The middle of a small servo's case has to hold its motor, gear pins, output bearing and angle sensor; 200,000 are needed a year. In mm from the base's centre, a 28.6×13.8 outline meets the covers at 6.1 and 19.3 high, 1.4 screws pass at ±12.4, ±5.2, a board's top lies at 8.5 and a 5.2×2.8 boot neck leaves the +x end at 5.5; at x −6.7 stand a motor (12×10×15, face at 16.5, boss 4.0×0.6, pinion 2.85 across to 18.45) and, from 19.05, a 1.22 pin whose gear starts at 20.25, its rim at 19.55; at −0.4 a 1.22 pin from 14.2 bears 27 N and a 10.86 wheel at 17.5 to 18.1; at 7.0 sit a 7×2 bearing from 15.2 and the 9.5×8.6×3 sensor below 14.4, its bush 5.5×0.5 above that, its ear's top at 12.4 and held by a 1.4 screw at 0.8, −1.7. The output's 1.5 pin, reaching 5.4 toward −y at 19.2, must stop at ±142° against 76 N.

One moulding in PBT-GF30 keeps the motor, both pins and the bearing true to each other, and the volume pays for its mould. A 0.8 mm deck at 16.5 to 17.3 divides gears from motor. The 12 mm motor is wider than the room between 1 mm walls, so each long wall is hollowed and keeps about 0.75 mm. The motor's boss centres in a closed 4.02 mm ring.

Over the pinion stands a tower, open toward the wheel, with its roof's underside at 18.6 and a boss to 20.2 for the upper pin. The lower pin, which bears 27 N, sits 3.25 mm deep, in a foot that hangs below the deck. Both sockets are 0.01 mm under the pins.

The stop lug's flanks lie along the pin at ±142°, so it meets them on a line. Ribs key the sensor and form ledges over the board. Steel from above and below meets in the tower's window on 5° faces, which saves a slide. Walls and ribs have 0.5° of draft.

CAD program (FreeCAD, mm):

```python
"""Middle case."""

import FreeCAD as App
import Part
from FreeCAD import Vector
from math import cos, radians, sin, tan

LENGTH = 28.6
WIDTH = 13.8
CORNER_R = 0.4
DRAFT, SHUT_OFF = 0.5, 5  # on walls and core pins; where the mould's steel shuts on steel
WALL = 0.9
FLOOR = 0.8
LOWER_SEAM_Z = 6.1
UPPER_SEAM_Z = 19.3
LIP_HEIGHT = 0.5  # stepped lips locate both covers on the middle case
LIP_INSET = 0.5
LEAD_IN = 0.3
SMALL_LEAD_IN = 0.15
MIDDLE_WALL, ROOM_CORNER_R, ROOM_BLEND_R = 1.0, 0.4, 0.25
SMALL_BLEND_R = 0.15
SCREW_X, SCREW_Y = 12.4, 5.2
SCREW_CLEAR_D, SCREW_PILOT_D, PILOT_DEPTH = 1.6, 1.15, 3.6  # each hole at its narrow end
POST_R = 1.6
FAST_MODULE, LAST_MODULE = 0.3, 0.4
MOTOR_PINION_TEETH, FIRST_WHEEL_TEETH = 7, 35
THIRD_PINION_TEETH, OUTPUT_WHEEL_TEETH = 10, 27
OUTPUT_X = 7.0
MIDDLE_X = OUTPUT_X - LAST_MODULE * (THIRD_PINION_TEETH + OUTPUT_WHEEL_TEETH) / 2
MOTOR_X = MIDDLE_X - FAST_MODULE * (MOTOR_PINION_TEETH + FIRST_WHEEL_TEETH) / 2  # the tower pin stands over the motor's shaft
GEAR_BORE, RUNNING_PLAY = 1.25, 0.03
PIN_D = GEAR_BORE - RUNNING_PLAY
LIGHT_FIT = 0.01
DECK_UNDER_Z, DECK_Z = 16.5, 17.3
PIN_BOSS_D, PIN_BOSS_Z, PIN_FOOT_Z = 2.8, 17.45, 13.4
SEAT_PLAY = 0.02  # outer rings, the pins' tops and the pilots of motor and potentiometer slide into seats that ground core pins mould
MIDDLE_PIN_Z = 14.2
TOWER_PIN_Z = 19.05
TOWER_D, TOWER_ROOF_Z, TOWER_SHOULDER_Z, TOWER_Z, TOWER_WINDOW = 6.2, 18.6, 19.35, 20.2, 0.8
LOWER_BEARING_D = 7  # 618/3
LOWER_BEARING_Z = 15.2
STOP_ANGLE = 142
STOP_PIN_D = 1.5
LUG_R, LUG_WIDTH = 3.9, 5.6
MOTOR_D = 12
MOTOR_FLATS = 10
MOTOR_BOSS_D = 4.0
POCKET_PLAY = 0.05
RIB, CROSS_RIB, CROSS_RIB_Z = 0.9, 1.0, 7.0
MOTOR_RIB_DEPTH, MOTOR_RIB_PITCH, LIP_GAP = 6, 3.2, 4.8
POT_Z = LOWER_BEARING_Z - FLOOR
POT_D, POT_FLATS, POT_HEIGHT = 9.5, 8.6, 3.0
POT_BUSH_D = 5.5
POT_RIB_DEPTH, POT_RIB_PITCH = 4, 2.6
EAR_R = 6.4
EAR_ANGLE = 195
EAR_THICKNESS = 1.0
EAR = (EAR_R * cos(radians(EAR_ANGLE)), EAR_R * sin(radians(EAR_ANGLE)))
POT_SCREW = (OUTPUT_X + EAR[0], EAR[1])
POT_BACK_Z = POT_Z - POT_HEIGHT
POT_BOSS_D, POT_BOSS_Z = 3.6, POT_BACK_Z + EAR_THICKNESS
BOARD_THICKNESS = 0.8
BOARD_Z = 7.7
BOARD_TOP_Z = BOARD_Z + BOARD_THICKNESS
LEDGE_X = (1.0, OUTPUT_X + POT_RIB_PITCH / 2)
LEDGE_Y = 5.0
BOOT_Z = 5.5
BOOT_GROOVE = (5.2, 2.8)
BOOT_SQUEEZE = 0.3  # the closed case squeezes the boot's neck; the boot is bonded to the lead over its whole length
GROOVE_CORNER_R = 0.5
SCREW_PLACES = [(sx * SCREW_X, sy * SCREW_Y) for sx in (-1, 1) for sy in (-1, 1)]


def lean(height, angle=DRAFT):
    return height * tan(radians(angle))


def socket(x, y, mouth_z, end_z, d, lead_in, angle=0):
    """A bore from its mouth to its end, with its lead-in; with an angle of draft, d is its narrow end."""
    mouth_r = d / 2 + lean(abs(end_z - mouth_z) - lead_in, angle)
    lead_z = mouth_z + (lead_in if end_z > mouth_z else -lead_in)
    section = [(0, mouth_z), (0, end_z), (d / 2, end_z), (mouth_r, lead_z), (mouth_r + lead_in, mouth_z), (0, mouth_z)]
    face = Part.Face(Part.makePolygon([Vector(x + r, y, z) for r, z in section]))
    return face.revolve(Vector(x, y, 0), Vector(0, 0, 1), 360)


def joined_arcs(arcs):
    """A closed wire of arcs (x, y, radius, start, end), with straight lines between them."""
    points = [
        [Vector(x + r * cos(radians(a)), y + r * sin(radians(a)), 0) for a in (start, (start + end) / 2, end)]
        for x, y, r, start, end in arcs
    ]
    edges = []
    for i, arc in enumerate(points):
        edges.append(Part.LineSegment(points[i - 1][2], arc[0]).toShape())
        edges.append(Part.Arc(*arc).toShape())
    return Part.Wire(edges)


def rounded_rectangle(length, width, r):
    x, y = length / 2 - r, width / 2 - r
    return joined_arcs([(x, y, r, 0, 90), (-x, y, r, 90, 180), (-x, -y, r, 180, 270), (x, -y, r, 270, 360)])


def drafted(outline, wide_z, narrow_z, blend=0):
    """The outline drawn from one height to another, narrowing by the mould's draft; blend rounds the narrow end.

    outline(inset) gives the wire, drawn in by that inset.
    """
    wide = outline(0).translated(Vector(0, 0, wide_z))
    narrow = outline(lean(abs(narrow_z - wide_z))).translated(Vector(0, 0, narrow_z))
    prism = Part.makeLoft([wide, narrow], True, True)
    if blend:
        prism = prism.makeFillet(blend, [e for e in prism.Edges if abs(e.CenterOfMass.z - narrow_z) < 0.01])
    return prism


def drafted_disc(x, y, d, wide_z, narrow_z):
    height = abs(narrow_z - wide_z)
    return Part.makeCone(d / 2, d / 2 - lean(height), height, Vector(x, y, wide_z), Vector(0, 0, narrow_z - wide_z))


def drafted_block(x, y, length, width, wide_z, narrow_z):
    """A block centred on x and y."""
    def outline(inset):
        dx, dy = length / 2 - inset, width / 2 - inset
        corners = [(-dx, -dy), (dx, -dy), (dx, dy), (-dx, dy), (-dx, -dy)]
        return Part.makePolygon([Vector(x + cx, y + cy, 0) for cx, cy in corners])

    return drafted(outline, wide_z, narrow_z)


def room_outline(inset):
    """The inside of the case, seen from above, less the four screw posts."""
    corner_r, post_r = ROOM_CORNER_R - inset, POST_R + inset
    end_x, end_y = LENGTH / 2 - MIDDLE_WALL - ROOM_CORNER_R, SCREW_Y - POST_R - ROOM_CORNER_R
    side_x, side_y = SCREW_X - POST_R - ROOM_CORNER_R, WIDTH / 2 - MIDDLE_WALL - ROOM_CORNER_R
    half = [
        (end_x, end_y, corner_r, 0, 90),
        (SCREW_X, SCREW_Y, post_r, 270, 180),
        (side_x, side_y, corner_r, 0, 90),
        (-side_x, side_y, corner_r, 90, 180),
        (-SCREW_X, SCREW_Y, post_r, 0, -90),
        (-end_x, end_y, corner_r, 90, 180),
    ]
    return joined_arcs(half + [(-x, -y, r, start + 180, end + 180) for x, y, r, start, end in half])


def case_outline(inset):
    return rounded_rectangle(LENGTH - 2 * inset, WIDTH - 2 * inset, CORNER_R - inset)


def lip_outline():
    return rounded_rectangle(LENGTH - 2 * LIP_INSET, WIDTH - 2 * LIP_INSET, 2 * CORNER_R)


def boot_notch():
    width, height = BOOT_GROOVE[0], BOOT_GROOVE[1] - BOOT_SQUEEZE
    notch = Part.makeBox(2 * POST_R, width, height, Vector(SCREW_X, -width / 2, BOOT_Z - height / 2))
    return notch.makeFillet(GROOVE_CORNER_R, [e for e in notch.Edges if e.BoundBox.XLength > POST_R])


def tower_cone(d, top_z):
    """A cone on the deck, over the motor, that narrows at the shut-off's angle."""
    height = top_z - DECK_Z
    return Part.makeCone(d / 2, d / 2 - lean(height, SHUT_OFF), height, Vector(MOTOR_X, 0, DECK_Z))


def tower():
    """A wall round the motor's pinion, open toward the first wheel, and a roof that carries the tower pin's boss."""
    window = Part.makeBox(TOWER_D, 2 * TOWER_D, 2 * TOWER_D, Vector(0, -TOWER_D, -TOWER_D))
    window.Placement = App.Placement(Vector(MOTOR_X + TOWER_WINDOW, 0, DECK_Z), App.Rotation(Vector(0, 1, 0), -SHUT_OFF))
    hood = tower_cone(TOWER_D, TOWER_SHOULDER_Z).cut(window)
    hood = hood.cut(tower_cone(MOTOR_BOSS_D + SEAT_PLAY, TOWER_ROOF_Z))
    seat_r = (MOTOR_BOSS_D + SEAT_PLAY) / 2
    roof = Part.makeCone(
        seat_r - lean(TOWER_SHOULDER_Z - DECK_Z, SHUT_OFF),
        seat_r - lean(TOWER_ROOF_Z - DECK_Z, SHUT_OFF),
        TOWER_SHOULDER_Z - TOWER_ROOF_Z,
        Vector(MOTOR_X, 0, TOWER_SHOULDER_Z),
        Vector(0, 0, -1),
    )
    hood = hood.fuse(roof).removeSplitter()
    return hood.fuse(drafted_disc(MOTOR_X, 0, PIN_BOSS_D, TOWER_SHOULDER_Z, TOWER_Z)).removeSplitter()


def stop_lug():
    """Each flank lies along the stop pin where that meets it."""
    half_angle = radians(180 - STOP_ANGLE)

    def outline(inset):
        apex_y, wall_y = (STOP_PIN_D / 2 + inset) / sin(half_angle), WIDTH / 2 - FLOOR - inset
        side = LUG_WIDTH / 2 - inset
        flank_y = apex_y + side / tan(half_angle)
        corners = [(0, apex_y), (side, flank_y), (side, wall_y), (-side, wall_y), (-side, flank_y), (0, apex_y)]
        return Part.makePolygon([Vector(OUTPUT_X + x, y, 0) for x, y in corners])

    top_z = UPPER_SEAM_Z + LIP_HEIGHT
    height = top_z - DECK_Z
    inner = Part.makeCone(LUG_R, LUG_R + lean(height), height, Vector(OUTPUT_X, 0, DECK_Z))
    return drafted(outline, DECK_Z, top_z).cut(inner)


def can_pocket(x, d, length, width, wide_z, narrow_z, play):
    """The room for a can with two flats, with that play at its narrow end."""
    grown = 2 * (play + lean(abs(narrow_z - wide_z)))
    can = drafted_disc(x, 0, d + grown, wide_z, narrow_z)
    return can.common(drafted_block(x, 0, length + grown, width + grown, wide_z, narrow_z))


def wall_ribs(places, inner_y, low_z):
    """Ribs that hang from the deck along both long walls."""
    reach = (WIDTH - WALL) / 2 - inner_y
    return [
        drafted_block(x, side * (inner_y + reach / 2), RIB, reach, DECK_UNDER_Z, low_z)
        for x in places for side in (-1, 1)
    ]


def screw_holes(wide_z, narrow_z):
    """The four clearance holes, from one face to their narrow end."""
    wide_d = SCREW_CLEAR_D + 2 * lean(abs(narrow_z - wide_z))
    return [drafted_disc(x, y, wide_d, wide_z, narrow_z) for x, y in SCREW_PLACES]


foot_z, rim_z, waist_z = LOWER_SEAM_Z - LIP_HEIGHT, UPPER_SEAM_Z + LIP_HEIGHT, (LOWER_SEAM_Z + UPPER_SEAM_Z) / 2
lip = Part.Face(lip_outline()).extrude(Vector(0, 0, rim_z - foot_z))
lip.translate(Vector(0, 0, foot_z))
lip = lip.makeChamfer(SMALL_LEAD_IN, [e for e in lip.Edges if abs(e.CenterOfMass.z - (foot_z + rim_z) / 2) > 1])
case = drafted(case_outline, LOWER_SEAM_Z, UPPER_SEAM_Z).fuse(lip).removeSplitter()

# Rooms under and over the deck
case = case.cut(drafted(room_outline, foot_z, DECK_UNDER_Z, ROOM_BLEND_R))
case = case.cut(drafted(room_outline, rim_z, DECK_Z, SMALL_BLEND_R))

# Motor pocket: a cross rib with the middle pin's foot, two end ribs, and a hollow in each long wall
cross_rib = CROSS_RIB + POCKET_PLAY
case = case.fuse(drafted_block(MOTOR_X + MOTOR_FLATS / 2 + cross_rib / 2, 0, cross_rib, WIDTH - WALL, DECK_UNDER_Z, CROSS_RIB_Z))
case = case.fuse(drafted_disc(MIDDLE_X, 0, PIN_BOSS_D, DECK_UNDER_Z, PIN_FOOT_Z)).removeSplitter()
end_rib = (LENGTH - WALL - MOTOR_FLATS) / 2 + MOTOR_X
for side in (-1, 1):
    case = case.fuse(drafted_block(
        MOTOR_X - MOTOR_FLATS / 2 - end_rib / 2, side * MOTOR_RIB_PITCH / 2, end_rib, RIB,
        DECK_UNDER_Z, DECK_UNDER_Z - MOTOR_RIB_DEPTH,
    ))
case = case.removeSplitter()
case = case.cut(can_pocket(MOTOR_X, MOTOR_D, MOTOR_FLATS, WIDTH, foot_z, DECK_UNDER_Z, POCKET_PLAY))
case = case.cut(Part.makeBox(LIP_GAP, WIDTH, LIP_HEIGHT, Vector(MOTOR_X - LIP_GAP / 2, -WIDTH / 2, foot_z))).removeSplitter()

# Cup for the lower bearing; under it the potentiometer's pilot seat, keying ribs and screw boss
cup = drafted_disc(OUTPUT_X, 0, POT_D + 4 * POCKET_PLAY, DECK_UNDER_Z, POT_Z)
cup = cup.rotated(Vector(OUTPUT_X, 0, 0), Vector(0, 0, 1), EAR_ANGLE - 180)  # the cone's seam lies inside the screw boss
case = case.fuse(cup).removeSplitter()
for rib in wall_ribs((OUTPUT_X - POT_RIB_PITCH / 2, OUTPUT_X + POT_RIB_PITCH / 2), POT_FLATS / 2, DECK_UNDER_Z - POT_RIB_DEPTH):
    case = case.fuse(rib)
case = case.fuse(drafted_disc(*POT_SCREW, POT_BOSS_D, DECK_UNDER_Z, POT_BOSS_Z)).removeSplitter()
case = case.cut(can_pocket(OUTPUT_X, POT_D, WIDTH, POT_FLATS, POT_BACK_Z, POT_Z, POCKET_PLAY))
case = case.cut(socket(*POT_SCREW, POT_BOSS_Z, POT_BOSS_Z + PILOT_DEPTH, SCREW_PILOT_D, SMALL_LEAD_IN, DRAFT))
case = case.cut(socket(OUTPUT_X, 0, DECK_Z, LOWER_BEARING_Z, LOWER_BEARING_D + SEAT_PLAY, LEAD_IN))
case = case.cut(socket(OUTPUT_X, 0, POT_Z, POT_Z + FLOOR, POT_BUSH_D + SEAT_PLAY, SMALL_LEAD_IN)).removeSplitter()

# Ledges for the board
for rib in wall_ribs(LEDGE_X, LEDGE_Y, BOARD_TOP_Z):
    case = case.fuse(rib)
case = case.removeSplitter()

# The motor's pilot seat, a closed ring through the deck; tower and stop lug
case = case.cut(socket(MOTOR_X, 0, DECK_UNDER_Z, DECK_Z, MOTOR_BOSS_D + SEAT_PLAY, SMALL_LEAD_IN))
case = case.fuse(tower()).removeSplitter()
case = case.fuse(stop_lug()).removeSplitter()

# Blind sockets, into which the pins are pressed
case = case.fuse(drafted_disc(MIDDLE_X, 0, PIN_BOSS_D, DECK_Z, PIN_BOSS_Z)).removeSplitter()
for x, mouth_z, pin_z, lead_in in ((MIDDLE_X, PIN_BOSS_Z, MIDDLE_PIN_Z, LEAD_IN), (MOTOR_X, TOWER_Z, TOWER_PIN_Z, SMALL_LEAD_IN)):
    case = case.cut(socket(x, 0, mouth_z, pin_z, PIN_D - LIGHT_FIT, lead_in))
for hole in screw_holes(foot_z, waist_z) + screw_holes(rim_z, waist_z):
    case = case.cut(hole)
case = case.cut(boot_notch()).removeSplitter()

result = case
Part.show(result)
```
